The small motor in our ball launcher needs a pinion. Its shaft is 2 mm, knurled, and stands 9 mm out of the mounting face; the boss round it is 1.6 mm high. At work it turns at 11,700 rpm with 0.7 mN m, and stalled it gives 3.6.

The pinion drives a plastic wheel with 55 teeth of module 0.5 and 20 degrees, with a profile shift of −0.4 and teeth 0.13 mm thinner than nominal, at a centre distance of 16.15 mm. We want a ratio of 5.5. That wheel lies 3.7 to 6.1 mm from the motor's face.

The pinion goes on before the motor is mounted, so it has to pass through the hole that centres the boss, which is 6.2 mm wide. The gear chamber is greased and closed. 50,000 a year, for a cheap toy.

A ratio of 5.5 to a 55-tooth wheel means ten teeth. Uncorrected, so few would be undercut at 20 degrees, so they get a profile shift of +0.4, which matches the wheel's −0.4. The centre distance is 0.1 mm under the nominal 16.25, which takes up 0.07 of the 0.13 mm by which the wheel's teeth are thinned. That leaves 0.06 mm of play, so the pinion's teeth keep their full thickness.

With a normal addendum the pinion would then be 6.4 mm across and stick in the 6.2 mm hole. I shorten the addendum to 0.6 modules, which makes it 6.0. The price is a shorter contact: at most 1.87 mm along the line of action, over a base pitch of 1.48, still over 1.2 teeth in mesh.

The bore is 1.96 mm, 0.04 tight on the knurled shaft, and leaves a wall of 1.05 under the teeth. Both ends have a lead-in.

At 4.5 mm long, seated 2.2 mm from the motor's face, it clears the boss and covers the whole width of the wheel. Moulded acetal runs well on the plastic wheel in grease, and needs no cutting.

The part in build123d (millimetres):

```python
"""Motor pinion. z = 0 is the end away from the motor, 6.7 mm from the motor's face; +z points toward the motor."""

import math
from functools import cache
from build123d import *

DRAFT = 0.6
BORE_PLAY = 0.14
FINE = 0.5
SHIFT = 0.4
DEDENDUM = 1.35
PINION_GRIP = 0.04  # on the motor's knurled shaft
MOTOR_ADDENDUM = 0.6  # in modules: the motor's pinion has short teeth, to pass through the seat of the motor's boss
MOTOR_TEETH = 10
MOTOR_PINION_W = 4.5
MOTOR_SHAFT_D = 2


def tan(degrees):
    return math.tan(math.radians(degrees))


def polar(r, degrees, about=(0, 0)):
    return about[0] + r * math.cos(math.radians(degrees)), about[1] + r * math.sin(math.radians(degrees))


def peg(at, d, root, tip, draft=DRAFT):
    """A boss or a core pin along z: d across at its root, narrowing toward its tip."""
    plane = Plane((*at, root), x_dir=(1, 0, 0), z_dir=(0, 0, math.copysign(1, tip - root)))
    length = abs(tip - root)
    return Solid.make_cone(d / 2, d / 2 - length * tan(draft), length, plane) if draft else Solid.make_cylinder(d / 2, length, plane)


def drafted(sketch, root, tip, draft=DRAFT):
    """A sketch raised along z: true to size at its root, narrowing toward its tip."""
    solids = []
    for face in sketch.faces():
        face = face if face.normal_at().Z > 0 else Face(face.outer_wire()).mirror(Plane.XY)
        solid = Solid.extrude(face, (0, 0, abs(tip - root)))
        if draft:
            solid = solid.draft(solid.faces().filter_by(Plane.XY, reverse=True), Plane.XY, draft)
        solids.append(Pos(0, 0, root) * (solid if tip > root else solid.mirror(Plane.XY)))
    return solids[0] if len(solids) == 1 else Compound(solids)


@cache
def gear_outline(module, teeth, shift, backlash=0, addendum=1):
    """Involute teeth of 20 degrees, one of them along +x; each flank is the arc through three points of the involute."""
    pitch_r, pressure = module * teeth / 2, math.radians(20)
    base, tip, root = pitch_r * math.cos(pressure), pitch_r + module * (addendum + shift), pitch_r - module * (DEDENDUM - shift)

    def half(r):
        roll = math.acos(min(base / r, 1))
        return math.degrees((math.pi / 2 + 2 * shift * math.tan(pressure) - backlash) / teeth + math.tan(pressure) - pressure - math.tan(roll) + roll)

    start = max(base, root)
    radii = (start, 0.55 * start + 0.45 * tip, tip)
    edges = []
    for k in range(teeth):
        mid, next_mid = 360 * k / teeth, 360 * (k + 1) / teeth
        rising, falling = ([polar(r, mid + side * half(r)) for r in radii[::-side]] for side in (-1, 1))
        gap = [falling[-1], polar(root, mid + half(start) + 1), polar(root, next_mid - half(start) - 1), polar(start, next_mid - half(start))]
        edges += [Edge.make_three_point_arc(*rising), Edge.make_line(rising[-1], falling[0]), Edge.make_three_point_arc(*falling)]
        edges += [Edge.make_line(a, b) for a, b in (zip(gap, gap[1:]) if base > root else [(gap[0], gap[-1])])]
    return Face(Wire(edges))


def running_bore(d, z0, z1, play=BORE_PLAY):
    return [peg((0, 0), d + play, z0, z1, 0), peg((0, 0), d + play + 0.4, z0, z0 + 0.3, 45), peg((0, 0), d + play + 0.4, z1, z1 - 0.3, 45)]


with BuildPart() as pinion:
    add(drafted(gear_outline(FINE, MOTOR_TEETH, SHIFT, addendum=MOTOR_ADDENDUM), 0, MOTOR_PINION_W, 0))
    add(running_bore(MOTOR_SHAFT_D, 0, MOTOR_PINION_W, -PINION_GRIP), mode=Mode.SUBTRACT)

result = pinion.part
```
